- This lever is the detent that holds a tilting head at the angle the user sets.
- Datum: the axis of its pivot, a fixed 6 mm steel pin; x forward, z up.
- Notched ABS tongue: radius 28.5 mm, 41 mm wide, centred at x 27, z 28. Its notches are 90° V's, 1.2 mm deep with a 0.5 mm flat root, 8° apart. Its rim falls away by 0.75° from the middle to both sides.
- Coil spring: 14 mm outside, standing on a floor at z −17.5 under x 27. It is 13.3 mm long when the pawl is engaged and pushes with 72 N, rising to 85 N as the pawl gives way.
- Housing: at z 25 it is 42.4 mm wide inside, from x −7 to x 58; its walls close in by 0.7° a side downward.
- The head loads the hinge with 2 N m; a firm hand must overcome the detent at up to 4 N m, either way.
- Dry use, greaseless. Yearly need: 30,000.

At 4 N m the tongue pushes on the nose with 4 / 0.028 = 143 N, and the nose must slide out of the notch thousands of times without grease. Acetal slides well on ABS and moulds in one piece.

The notches' tangent passes through the pivot, so that push has almost no lever on the pawl, and the detent releases alike both ways. The nose stands 1.05 mm deep in the 1.2 mm notch, and the lever swings about 2.2° to clear it.

The V nose is 36 mm wide, nearly as wide as the tongue, and follows its 0.75° fall, so the load spreads over the whole line. A long hub, about 41 mm across the housing, keeps the lever from cocking on its pin; the bore is 6.25 mm.

The lever is widest at its lower edge, z −9.2, where the housing is narrowest. It measures 41.0 mm there, and the housing 42.4 − 2 × 34.2 × tan 0.7° = 41.56 mm, which leaves 0.28 mm a side. A lever of 41.4 mm would leave only 0.08 mm. Two mouldings of this width can scatter by more than that, and a lever that binds may not spring back into its notch to hold the head.

The spring sits in a cup straight under the nose, so its full force reaches the notch. The rest is an open tray 8 mm deep with a 3 mm top and a rib through the cup's line, which avoids a thick section.

The model, in CadQuery:

```python
"""Pawl. A lever about the origin, with a long hub that keeps it from cocking. Its V nose is nearly as wide as the tongue and follows its draft; the spring stands under the nose."""

import math
import cadquery as cq

THIN = 2.0
DRAFT = 0.7
PLAY = 0.25  # running fit between mouldings
AXIS_DROP = 10
EAR_IN = 20.9
TONGUE_R = 28.5
BLOCK_DRAFT = 0.75
PIN_D = 6
NOTCH_DEEP, NOTCH_ANGLE, NOTCH_ROOT = 1.2, 90, 0.5  # against the spring's 72 to 85 N they let go at 3 to 4 N m, and the head's moment is 2
PAWL_ARM = 27
PAWL_Z = -38
PAWL_TOP = -1.2
PAWL_THICK = 3
PAWL_DEEP = 8
PAWL_WIDE = 36
PAWL_SPRING = dict(wire=1.6, outer=14, active_coils=3, free_length=19.6, fitted_length=13.3, ends="closed")


def sin(angle):
    return math.sin(math.radians(angle))


def cos(angle):
    return math.cos(math.radians(angle))


def tan(angle):
    return math.tan(math.radians(angle))


def polar(start, reach, angle):
    return start[0] + reach * cos(angle), start[1] + reach * sin(angle)


def mirrored(half):
    return [*half, *((-x, y) for x, y in reversed(half))]


def slab(x0, x1, y0, y1, z0, z1, draft=DRAFT):
    """A block of that outline at z0, which narrows toward z1."""
    middle = ((x0 + x1) / 2, (y0 + y1) / 2, z0)
    return cq.Workplane("XY", origin=middle).rect(x1 - x0, y1 - y0).extrude(z1 - z0, taper=draft)


half, rim, under, cup = PAWL_WIDE / 2, PAWL_TOP - PAWL_DEEP, PAWL_TOP - PAWL_THICK, PAWL_SPRING["outer"] + 0.6
hub, front, nose = PIN_D / 2 + 2.2, PAWL_ARM + cup / 2 + THIN + 0.5, []
side = EAR_IN - 0.4  # half the width at the lower edge, 0.28 clear of the housing, which narrows downward
for y in (-half, 0, half):
    high = -AXIS_DROP - TONGUE_R + NOTCH_DEEP + abs(y) * tan(BLOCK_DRAFT) - PAWL_Z - PAWL_TOP
    flank = [(NOTCH_ROOT / 2 + (high - z) * tan(NOTCH_ANGLE / 2), z) for z in (-0.5, high - 0.15)]
    nose.append(cq.Wire.makePolygon([cq.Vector(PAWL_ARM + x, y, PAWL_TOP + z) for x, z in mirrored(flank)], close=True))

pawl = (
    cq.Workplane("XZ")
    .moveTo(*polar((0, 0), hub, 178))
    .lineTo(-hub - 0.4, rim)
    .lineTo(front, rim)
    .lineTo(front - 0.2, PAWL_TOP)
    .lineTo(hub + 0.1, PAWL_TOP)
    .lineTo(*polar((0, 0), hub, 2))
    .threePointArc((0, hub), polar((0, 0), hub, 178))
    .close()
    .extrude(EAR_IN, both=True)
    .intersect(slab(-20, 60, -side, side, rim, 10))
    .union(cq.Workplane(obj=cq.Solid.makeLoft(nose, True)))
)

# the tray under the lever leaves the hub, the spring's cup and a rib across
spring_seat = cq.Workplane("XY", origin=(PAWL_ARM, 0, under))
tray = (
    slab(THIN - hub, front - THIN, THIN - side, side - THIN, rim, under)
    .cut(cq.Workplane("XZ").circle(hub).extrude(30, both=True))
    .cut(spring_seat.circle(cup / 2 + THIN).extrude(rim - under, taper=DRAFT))
    .cut(slab(PAWL_ARM - 1, PAWL_ARM + 1, -30, 30, under, rim, 0.5))
)
pawl = (
    pawl.cut(tray)
    .cut(spring_seat.circle(cup / 2).extrude(rim - under, taper=-2))
    .cut(cq.Workplane("XZ").circle((PIN_D + PLAY) / 2).extrude(30, both=True))
)

result = pawl
```
